A conveyor's rollers are pushed outward to tighten the belt. We need the fixed abutment for the adjusting screw, six to a line and 240 a year.

Work from the roller's axis, x pointing outward along the bed's side wall. The bearing block that is to be pushed is 14 thick and slides on that wall. Its inner end lies at x = -117.5 with the belt taut, and can come back to -128.5 when the belt is slack. Push it in the middle of its thickness.

The wall has two M5 nuts at x = -137, 9 above and 9 below the roller's axis. Allow for 1,000 N of push. Fitters adjust it with ordinary spanners, and spilled product can reach it.

A short piece of 14 mm square bar is enough: sawn to 32, drilled, tapped and zinc plated against spills. It needs no milling, since the bar's own faces serve.

The 14 matches the bearing block's thickness, so a thread through the middle of the bar pushes that block at its own middle, 7 off the wall. The thread is M6, 14 long, for a hexagon bolt and a lock nut.

Two 5.5 holes at ±9 take the M5 screws into the wall; 3.25 of steel remains between each and the thread. Even if the screws carried 1,000 N in shear, without friction, each would see 500 / 14.2 = 35 MPa.

Centred on x = -137, the front face lies at -130. That leaves 1.5 to the bearing block when the belt is fully slack.

CAD program (build123d, mm):

```python
"""Jack block. The roller's axis is the z axis, x points outward, and the wall's face is at z = 0; its bolt pushes the bearing block along the wall."""

from build123d import *

CLEAR = {3: 3.4, 4: 4.5, 5: 5.5, 6: 6.6, 8: 9, 12: 13.5}
BLOCK_T = 14
JACK_X = -137
JACK_L = 32
JACK_SCREWS = 18
UP = (Align.CENTER, Align.CENTER, Align.MIN)


def frame(origin, x, z):
    return Location(Plane(origin, x, z))


def on_end(x, y, z):
    """A place on a wall that looks toward +x."""
    return frame((x, y, z), (0, 1, 0), (1, 0, 0))


def jack_screws(z=0):
    return [Pos(JACK_X, a * JACK_SCREWS / 2, z) for a in (-1, 1)]


with BuildPart() as block:
    with Locations((JACK_X, 0)):
        Box(BLOCK_T, JACK_L, BLOCK_T, align=UP)
    with Locations(*jack_screws()):
        Hole(CLEAR[5] / 2)
    with Locations(on_end(JACK_X, 0, BLOCK_T / 2)):
        Hole(3)

result = block.part
```
